A glue needle rides on a short vertical slide. This part joins the guide block, the screw's nut and the tool plate; 30 a year. Datum: the centre of the guide block's front face, x to the right as seen from the front, y forward, z up, in mm.

- Guide block: M3 threads on a 20 square, 4.5 deep.
- Ball screw, 6 mm, upright at y 9. Nut: body 12 across and 14 long, above a shoulder at z 5.5; below it an M10 × 1 nose, 6 long. The top 3 mm has spanner flats. The nut must not work loose.
- Tool plate: M3 screws at x ±10, z 0 and −16. It passes in front of a fixed plate that reaches y 20.
- Sensor flag on the left: M2.5 at y 10, z −4.5 and 5.5.
- At 45 down, the needle must stop on a pin whose top is at z −68.6, x −10.5, reaching y 4.
- Thrust: 100 N, peaks of 200 N.

Depth follows from the fixed plate: the front face stands at y 21, so the tool plate passes it with 1 mm to spare. The bottom face lies at z −23.5. At 45 mm down it is at −68.5, and the pin stops it 0.1 mm later, with no extra stop on the part.

It is a 30 × 21 × 40 mm block of 6061, milled all round and drilled from three sides. The nut drops into a 12.5 mm bore from the top and screws into an M10 × 1 thread. The block ends at z 16.5, 3 mm below the nut's top, so the flats stay free for a spanner. An M3 set screw from the front then locks the nut's body.

Behind the bore 2.75 mm of wall remain. The guide block's four screws pass through the full depth from the front, with their heads sunk 4.3 mm so that the tool plate lies flat over them.

The part in CadQuery (millimetres):

```python
"""Z carriage. The nut's flats stand clear of its top, and a set screw locks the nut once it is tight.

x counts from the slide's middle, y from its back, z from the machine's deck. The brief's datum lies at x 0, y -21, z 396.5, and forward is -y.
"""

import cadquery as cq

PITCH = {2: 0.4, 2.5: 0.45, 3: 0.5, 4: 0.7, 5: 0.8, 6: 1, 8: 1.25}
CLEARANCE = {2: 2.4, 2.5: 2.9, 3: 3.4, 4: 4.5, 5: 5.5, 6: 6.6}
RECESS = {2: 4.3, 2.5: 5, 3: 6, 4: 8, 5: 9.5, 6: 11}


class SMALL_SCREW:
    d = 6
    nut = 12
    nose = 10
    nose_long = 6
    nose_pitch = 1


class RAIL_12:  # MGN12H
    block_high = 13
    holes = 20


class Z_BASE:
    half = 15
    thick = 8
    axis = -30


class Z_CARRIAGE:
    z = (373, 413)
    block = 396.5
    front = -42
    seat = 4.3
    plate_screws = (380.5, 396.5)
    nut = 402
    nut_screw = 404
    flag = 397


class Z_FLAG:
    blade = 10
    holes = (-5, 5)


def tap(body, face, points, m, depth, pitch=None):
    """Cuts a pattern of blind threads. A blind thread is drilled 1.6 pitches deeper than it is tapped."""
    pitch = pitch or PITCH[m]
    return (
        body.copyWorkplane(face)
        .pushPoints(points).hole(m, depth)
        .pushPoints(points).hole(m - pitch, depth + 1.6 * pitch)
    )


Z_BLOCK_TOP = -Z_BASE.thick - RAIL_12.block_high
TOOL_SCREWS = [(x, z) for z in Z_CARRIAGE.plate_screws for x in (-RAIL_12.holes / 2, RAIL_12.holes / 2)]

c, z, s = Z_CARRIAGE, Z_CARRIAGE.z, SMALL_SCREW
top = cq.Workplane("XY", origin=(0, Z_BASE.axis, z[1]))
nut_seat = cq.Workplane("XY", origin=(0, Z_BASE.axis, c.nut))
front = cq.Workplane("XZ", origin=(0, c.front, 0))
left = cq.Workplane("ZY", origin=(-Z_BASE.half, 0, 0))  # local x is z, local y is y

carriage = (
    cq.Workplane("XY", origin=(0, c.front, z[0]))
    .box(2 * Z_BASE.half, Z_BLOCK_TOP - c.front, z[1] - z[0], centered=(True, False, False))
)

# screw and nut
carriage = carriage.copyWorkplane(top).cboreHole(s.d + 1.5, s.nut + 0.5, z[1] - c.nut)
carriage = tap(carriage, nut_seat, [(0, 0)], s.nose, s.nose_long + 2, pitch=s.nose_pitch)

# the nut's set screw
carriage = (
    carriage.copyWorkplane(front)
    .pushPoints([(0, c.nut_screw)])
    .hole(3, Z_BASE.axis - s.nut / 2 - c.front)
)

# screws into the rail's block
carriage = (
    carriage.copyWorkplane(front)
    .center(0, c.block)
    .rarray(RAIL_12.holes, RAIL_12.holes, 2, 2)
    .cboreHole(CLEARANCE[3], RECESS[3], c.seat)
)

# threads for the tool plate and the flag
carriage = tap(carriage, front, TOOL_SCREWS, 3, 7)
carriage = tap(carriage, left, [(c.flag + at, Z_BLOCK_TOP - Z_FLAG.blade) for at in Z_FLAG.holes], 2.5, 5.2)

result = carriage
```
